- Job: the pitching body of a robot's wrist. It hangs in a fork and holds the motor of the last axis.
- Datum: pitch axis z, tool axis x, crossing at 0.
- Fork: inner faces at z = ±35; its root is 55 mm behind the pitch axis. Swing ±120°.
- Drive side: gear output 52 mm across, face at z = 31, eight M4 threads on a 34 mm circle from 22.5°, a 4 mm dowel at 17 mm on +x.
- Other side: ball bearing 40 × 52 × 7 mm, outer face at z = −33. Behind it a cable tube's head, 48 mm across, reaches z = −23.5.
- Zero: at 90° of pitch a 4 mm pin through the fork's cheek on the bearing side enters this body, 39.5 mm from the pitch axis on +x.
- Front: motor 40 mm square and 76 long, flange at x = 44, on a nose with a 62 mm spigot 2.2 mm long and eight M3 screws on a 55 mm circle, at ±15° from each quarter.
- Peak pitch torque 51 N m.
- 30 a year.

The motor fills most of the body, so this is a shell: sand-cast A356 with a core for a 45 mm square room, heat-treated to T6 and milled at its three seats.

The outside is a 68 mm cylinder along the tool axis, 92 mm long, with flats at z = ±33 that clear the fork by 2 mm a side. Left square, its rear corner would swing at √(46² + 34²) = 57 mm and strike the root at 55. A 16 mm rounding brings it to 52, which is 3 clear of the root, and leaves 4 mm of wall at the room's four rear corners. A 21 mm rounding would swing at 50, but it would thin that wall to 2.3 mm, and sand-cast aluminium wants at least 3 to fill.

The gear's screws can't come from outside, where the gear sits. A 46 mm bore from the bearing side lets them in and leaves a 6 mm wall under their heads. Eight M4 at 2.2 N m hold about 56 N m by friction, just over the peak, so the dowel backs them up. Bearing and tube seats step down from the same side.

CAD program (build123d, mm):

```python
"""Wrist housing."""

import math
from functools import cache
from typing import NamedTuple
from build123d import *

WAYS = {"+X": (1, 0, 0), "-X": (-1, 0, 0), "+Y": (0, 1, 0), "-Y": (0, -1, 0), "+Z": (0, 0, 1), "-Z": (0, 0, -1)}
PITCH = {3: 0.5, 4: 0.7, 5: 0.8, 6: 1, 8: 1.25, 10: 1.5, 12: 1.75, 16: 2}  # ISO 261, coarse
TAP_DRILL = {3: 2.5, 4: 3.3, 5: 4.2, 6: 5, 8: 6.8, 10: 8.5, 12: 10.2}
CLEARANCE = {3: 3.4, 4: 4.5, 5: 5.5, 6: 6.6, 8: 9, 10: 11, 12: 14, 16: 18}
HEAD = {3: 5.5, 4: 7, 5: 8.5, 6: 10, 8: 13, 10: 16, 12: 18}  # ISO 4762
BOND_GAP = 0.04  # for retaining compound round a bearing
LEAD_IN = 0.5
DRAFT = 1.2
STOCK = 3  # on cast faces that are machined
PORT, PORT_PITCH, PORT_THREAD = 10, 1, 11  # M10 x 1, for a DIN 71412 grease nipple or a DIN 906 plug


class Holes(NamedTuple):
    """Like holes in the face that looks toward `side` at `level`; `at` holds their other two coordinates."""
    side: str
    level: float
    at: list
    d: float
    depth: float
    kind: str = "drill"  # drill, flat (bottom), ream, tap, seat (a round pocket that fits), back (faced from behind), port (for grease)
    through: bool = False
    sink: tuple = ()  # counterbore: diameter, depth
    lie: Location = Location()  # of a slanted face

    def spots(self, lift=0.0):
        """A place for each hole, `lift` above the face, with Z out of the metal."""
        axis, out = "XYZ".index(self.side[1]), Vector(WAYS[self.side])
        across = (0, 1, 0) if axis == 0 else (1, 0, 0)
        return [self.lie * Location(Plane(Vector(*p[:axis], self.level, *p[axis:]) + out * lift, across, out)) for p in self.at]


class Pocket(NamedTuple):
    """A milled recess in the face that looks toward +Z or -Z of `plane`, at `level`."""
    side: str
    level: float
    outline: Sketch
    depth: float
    plane: Plane = Plane.XY


def tapped(side, level, at, thread, depth, through=False):
    return Holes(side, level, at, thread, depth, "tap", through)


def cleared(side, level, at, thread, depth, sunk=0):
    return Holes(side, level, at, CLEARANCE[thread], depth, "drill", True, (HEAD[thread] + 1, sunk) if sunk else ())


def reamed(side, level, at, d, depth, through=False):
    return Holes(side, level, at, d, depth, "ream", through)


def seat(side, level, d, depth, at=(0, 0), through=False):
    return Holes(side, level, [at], d, depth, "seat", through)


def polar(radius, angle, centre=(0, 0)):
    return centre[0] + radius * math.cos(math.radians(angle)), centre[1] + radius * math.sin(math.radians(angle))


def ring(circle, count, start=0, centre=(0, 0)):
    return [polar(circle / 2, start + 360 * k / count, centre) for k in range(count)]


def moved(place, points):
    return [tuple((place * Pos(*p)).position)[:2] for p in points]


def panel(x0, x1, y0, y1, radius=0):
    with BuildSketch() as outline:
        with Locations(((x0 + x1) / 2, (y0 + y1) / 2)):
            Rectangle(abs(x1 - x0), abs(y1 - y0))
        if radius:
            fillet(outline.vertices(), radius)
    return outline.sketch


def square(side, radius=0):
    return panel(-side / 2, side / 2, -side / 2, side / 2, radius)


def disc(d, *centres):
    with BuildSketch() as outline:
        with Locations(*(centres or [(0, 0)])):
            Circle(d / 2)
    return outline.sketch


def shape(points, radius=0):
    turning = sum(a[0] * b[1] - a[1] * b[0] for a, b in zip(points, [*points[1:], points[0]]))
    with BuildSketch() as outline:
        Polygon(*(points if turning > 0 else points[::-1]), align=None)
        if radius:
            fillet(outline.vertices(), radius)
    return outline.sketch


class Servo(NamedTuple):
    """A 200 V AC servo: flange on z = 0, shaft toward +Z; stator, brake and encoder lie behind it."""
    watts: int
    torque: float  # N m without end; three times as much at the peak
    kg: float
    side: float
    stator: float
    brake: float
    encoder: float
    cap: float  # across the encoder
    pilot: float
    circle: float
    screw: int
    ear: float
    shaft: float
    reach: float
    plugs: tuple = ()  # power and brake, encoder
    plugs_aside: float = 0  # how far behind the flange, if they are not in its end
    flutes: int = 0  # between the cooling ribs of each side

    @property
    def length(self):
        return self.stator + self.brake + self.encoder

    def bolts(self, centre=(0, 0)):
        return ring(self.circle, 4, 45, centre)


SMALL_PLUGS = ("Nano-Fit 2x3", "JST GH 6")
J6_MOTOR = Servo(75, 0.24, 0.5, 40, 40, 20, 16, 36, 30, 46, 4, 5, 8, 16, SMALL_PLUGS, 44)


class Reducer(NamedTuple):
    """A closed reducer with its own output bearing: output face on z = 0, input toward +Z."""
    name: str
    ratio: float
    kg: float
    body: float
    tail: float  # the case's diameter behind its flange
    span: tuple  # the case, along Z
    flange: float
    flange_span: tuple
    case_bolts: list
    case_screw: int
    carrier: float
    carrier_bolts: list
    carrier_screw: int
    shaft: float
    shaft_span: tuple
    dowel: tuple = ()  # in the output face: diameter, places

    @property
    def flange_thickness(self):
        return self.flange_span[1] - self.flange_span[0]

    @property
    def carrier_grip(self):
        return self.span[1] - self.carrier_screw - 1


J5_REDUCER = Reducer("strain wave reducer, flat unit 20, 80 to 1, 24 N m", 80, 0.6, 70, 62, (3, 21), 84, (12, 18),
                     ring(77, 12), 3, 52, ring(34, 8, 22.5), 4, 16, (13, 21.5), (4, (17, 0)))
J6_REDUCER = Reducer("strain wave reducer, flat unit 17, 50 to 1, 11 N m", 50, 0.46, 62, 62, (2, 25), 62, (5.5, 25),
                     ring(55, 4, 15) + ring(55, 4, -15), 3, 40, ring(31.5, 4, 45), 4, 16, (13, 25))
J5_BEARING = (40, 52, 7)
SIDES = {"+Z": 1, "-Z": -1}
J5_ORIGIN_R, J5_ORIGIN_PIN = 39.5, 4  # a pin through the fork finds the pitch axis's zero again; it goes in at 90 degrees of pitch
WRIST_D, WRIST_SPAN, WRIST_FACE, J5_OUTPUT = 68, (-46, 46), 33, 31
J6_MOTOR_X = 44
J5_TUBE_HEAD = 48
J5_TUBE_SPAN = (-62, -25.5, -23.5)
WRIST_HOLES = {
    "pilot": seat("+Z", WRIST_FACE, J5_REDUCER.carrier, WRIST_FACE - J5_OUTPUT),
    "carrier": cleared("+Z", J5_OUTPUT, J5_REDUCER.carrier_bolts, 4, 9),
    "bearing": seat("-Z", -WRIST_FACE, J5_BEARING[1] + BOND_GAP, J5_BEARING[2]),
    "tube": seat("-Z", J5_BEARING[2] - WRIST_FACE, J5_TUBE_HEAD, J5_TUBE_SPAN[2] + WRIST_FACE - J5_BEARING[2]),
    "heads": Holes("-Z", -WRIST_FACE, [(0, 0)], 46, WRIST_FACE + 25, "flat"),
    "dowel": reamed("+Z", J5_OUTPUT, [J5_REDUCER.dowel[1]], J5_REDUCER.dowel[0], 9, True),
    "J5 origin": reamed("-Z", -WRIST_FACE, [(J5_ORIGIN_R, 0)], J5_ORIGIN_PIN, 5),
    "nose": seat("+X", WRIST_SPAN[1], J6_REDUCER.body, WRIST_SPAN[1] - J6_MOTOR_X),
    "nose bolts": tapped("+X", J6_MOTOR_X, J6_REDUCER.case_bolts, 3, 11)}
FLANGE_CIRCLE = 31.5
FLANGE_DOWEL = [polar(FLANGE_CIRCLE / 2, 45)]
FLANGE_FIXING = [polar(FLANGE_CIRCLE / 2 - 1, a) for a in (135, 225, 315)]
J6_REDUCER = J6_REDUCER._replace(carrier_bolts=moved(Rot(180, 0, 0), FLANGE_FIXING), dowel=(5, *moved(Rot(180, 0, 0), FLANGE_DOWEL)))
CUT, KEEP = Mode.SUBTRACT, Mode.INTERSECT
ALONG_X = Plane.YZ  # a sketch's x and y are Y and Z
FAR = 1000


def slab(outline, low, high, mode=Mode.ADD, plane=Plane.XY, taper=0):
    """Extrudes an outline between two levels of a plane."""
    extrude(plane.offset(low) * outline, amount=high - low, dir=plane.z_dir, taper=taper, mode=mode)


def turned(profile, mode=Mode.ADD, plane=Plane.XY):
    """Revolves (radius, level) points about a plane's normal."""
    revolve(plane.location * (Plane.XZ * shape(profile)), Axis(plane.origin, plane.z_dir), mode=mode)


def drafted(outline, half, edge=0, plane=Plane.XY):
    """A body that has this outline `half` to each side of the parting plane, and swells toward it."""
    wide = Face(outline.face().outer_wire().offset_2d(half * math.tan(math.radians(DRAFT)), Kind.INTERSECTION))
    with BuildPart() as body:
        extrude(wide if wide.normal_at().Z > 0 else -wide, amount=half, taper=DRAFT)
        if edge:
            fillet(body.faces().sort_by(Axis.Z)[-1].edges(), edge)
        mirror(about=Plane.XY)
    return plane.location * body.part


def limb(rows, plane=ALONG_X, ruled=False, draft=DRAFT):
    """A loft through rows (station, low, high, half width, corner), drafted from its middle."""
    sections = []
    for station, low, high, half, corner in rows:
        swell = half * math.tan(math.radians(draft))
        with BuildSketch() as section:
            Polygon((low, -half), (high, -half), (high + swell, 0), (high, half), (low, half), (low - swell, 0), align=None)
            fillet([v for v in section.vertices() if abs(v.Y) > 1], corner)
        sections.append(plane.offset(station) * section.sketch.face())
    with BuildPart() as body:
        loft(sections, ruled=ruled)
    return body.part


def face_off(side, level):
    """Takes away the stock beyond a machined face."""
    beyond = Holes(side, level, [(0, 0)], 0, 0).spots()[0]
    slab(square(4 * FAR), 0, FAR, CUT, Plane(beyond))


def hole_profile(holes):
    radius, depth = holes.d / 2, holes.depth
    mouth, floor = [(radius, 0)], [(radius, -depth), (0, -depth)]
    if holes.sink:
        mouth = [(holes.sink[0] / 2, 0), (holes.sink[0] / 2, -holes.sink[1]), (radius, -holes.sink[1])]
    if holes.kind == "seat":
        mouth = [(radius + LEAD_IN, 0), (radius, -LEAD_IN)]
    if holes.kind in ("tap", "ream", "port") and not holes.through:
        pilot, end = pilot_hole(holes)
        depth = PORT_THREAD if holes.kind == "port" else depth
        floor = [(radius, -depth), (pilot / 2, -depth), (pilot / 2, -end), (0, -end - 0.3 * pilot)]
    return [(0, 0), *mouth, *floor]


def pilot_hole(holes):
    """Diameter and depth that are drilled ahead of a tap or reamer."""
    if holes.kind == "tap":
        return TAP_DRILL[holes.d], holes.depth + 2 * PITCH[holes.d]
    if holes.kind == "port":
        return PORT - PORT_PITCH, holes.depth
    return (holes.d - 0.2 if holes.d <= 13 else round(holes.d, 1) - 0.5), holes.depth + 1


def machine(*features):
    """Cuts holes, seats and pockets."""
    for feature in features:
        if isinstance(feature, Pocket):
            slab(feature.outline, *sorted((feature.level, feature.level - SIDES[feature.side] * feature.depth)), CUT, feature.plane)
            continue
        with BuildPart(mode=Mode.PRIVATE) as cutter:
            turned(hole_profile(feature))
        with Locations(*feature.spots()):
            add(cutter.part, mode=CUT)


@cache
def wrist_housing_skin():
    with BuildPart() as skin:
        slab(disc(WRIST_D), WRIST_SPAN[0] - 1, WRIST_SPAN[1] + STOCK + 2, plane=ALONG_X)
        fillet(skin.edges().filter_by(GeomType.CIRCLE).sort_by(Axis.X)[0], 16)  # clears the fork's root, and leaves 4 of wall at the room's rear corners
        add(drafted(panel(WRIST_SPAN[0] + 0.5, WRIST_SPAN[1] + STOCK, -FAR, FAR), WRIST_FACE + STOCK), mode=KEEP)
        add(drafted(disc(J5_BEARING[1] + 10), WRIST_FACE + STOCK))
    return skin.part


@cache
def wrist_housing_core():
    with BuildPart() as core:
        add(limb([(x, -22.5, 22.5, 22.5, 6) for x in (J6_MOTOR_X - J6_MOTOR.length - 3, WRIST_SPAN[1] + 35)], ruled=True))
        slab(disc(J5_BEARING[0]), 0, WRIST_FACE + 25, plane=-Plane.XY, taper=DRAFT)
    return core.part


with BuildPart() as housing:
    add(wrist_housing_skin())
    add(wrist_housing_core(), mode=CUT)
    for side, level in (("+Z", WRIST_FACE), ("-Z", -WRIST_FACE), ("+X", WRIST_SPAN[1])):
        face_off(side, level)
    machine(*WRIST_HOLES.values())

result = housing.part
```
